The outer half of a telescope carries a patient's forearm support, alongside the upper arm. Distances are from its shoulder end.

- Shoulder end: an aluminium tang of flat-oval section, 36.1 × 16.1 mm, enters 34 mm. It has M4 threads in its upper face at 8 and 24 mm. The joint is permanent and must not work loose.
- Far end: a flat-oval slide, 35 × 15 mm, lies 136 mm inside when shut and moves out 120 mm.
- A clamp block with a 40.3 × 20.3 mm flat-oval bore covers the last 26 mm. It has an M5 screw underneath, 13 mm from the end.
- The wide sides lie level. Bending at the tang's tip is 105 N m, vertical, with 25 N m of twist; another setting of the splint gives 45 N m of each.
- Light, since a motor lifts it; wiped with disinfectant.
- One per chair, 100 chairs a year.

Tang and shut slide together need 34 + 136 = 170 mm, so the tube is 171 mm long. Flat-oval aluminium tube, 40 × 20 × 2, fits the clamp block and gives the slide 0.5 mm of room on each side. It needs only sawing, drilling, broaching at the shoulder end and white paint.

The drawn bore would be a poor fit for the tang. I size the first 37 mm to 36.2 × 16.2 mm, which leaves 0.1 mm for a bedding of epoxy. Two 4.5 mm holes in the upper wall take the M4 screws. A 5.2 mm hole underneath, at 158 mm, lets the clamp's screw lock into the tube.

Just beyond the tang, where the wall is thinned, bending gives 105,000 / 1,072 mm³ = 98 MPa. Twist adds about 11 MPa of shear, and 19 MPa in the other setting. Both are well within what 6061-T6 bears.

The model, in OpenSCAD:

```openscad
// Upper arm tube.

$fn = 96;

CLEAR_M4 = 4.5;
SIZED_PLAY = 0.1;  // of the tang in the end of the tube, which is broached to size
TANG_L = 34;
LINK_SCREWS = [8, 24];  // from the tube's end
OVAL = [40, 20];
OVAL_WALL = 2;
TANG = [36.1, 16.1];
TANG_SOCKET = TANG_L + 3;  // bedded in epoxy as well as screwed, so that it can't rock and spread the tube's mouth
UPPER_TUBE_L = 171;
SLIDER_SCREW_Y = -13;
eps = 0.01;

module oval(size, grow = 0) {
    width = size[0] + grow;
    height = size[1] + grow;
    hull()
        for (side = [-1, 1])
            translate([side * (width - height) / 2, 0])
                circle(d = height);
}

module oval_section(size) {
    difference() {
        oval(size);
        oval(size, -2 * OVAL_WALL);
    }
}

// Along z, with y up; the slide clamp's screw enters its underside.
module outer_tube(length, screws = []) {
    difference() {
        linear_extrude(length)
            oval_section(OVAL);
        translate([0, 0, length + SLIDER_SCREW_Y])
            rotate([90, 0, 0])
                cylinder(d = 5.2, h = OVAL[1]);
        for (z = screws)
            translate([0, 0, z])
                rotate([-90, 0, 0])
                    cylinder(d = CLEAR_M4, h = OVAL[1]);
    }
}

difference() {
    outer_tube(UPPER_TUBE_L, LINK_SCREWS);
    translate([0, 0, -eps])
        linear_extrude(TANG_SOCKET + eps)
            oval(TANG, SIZED_PLAY);
}
```
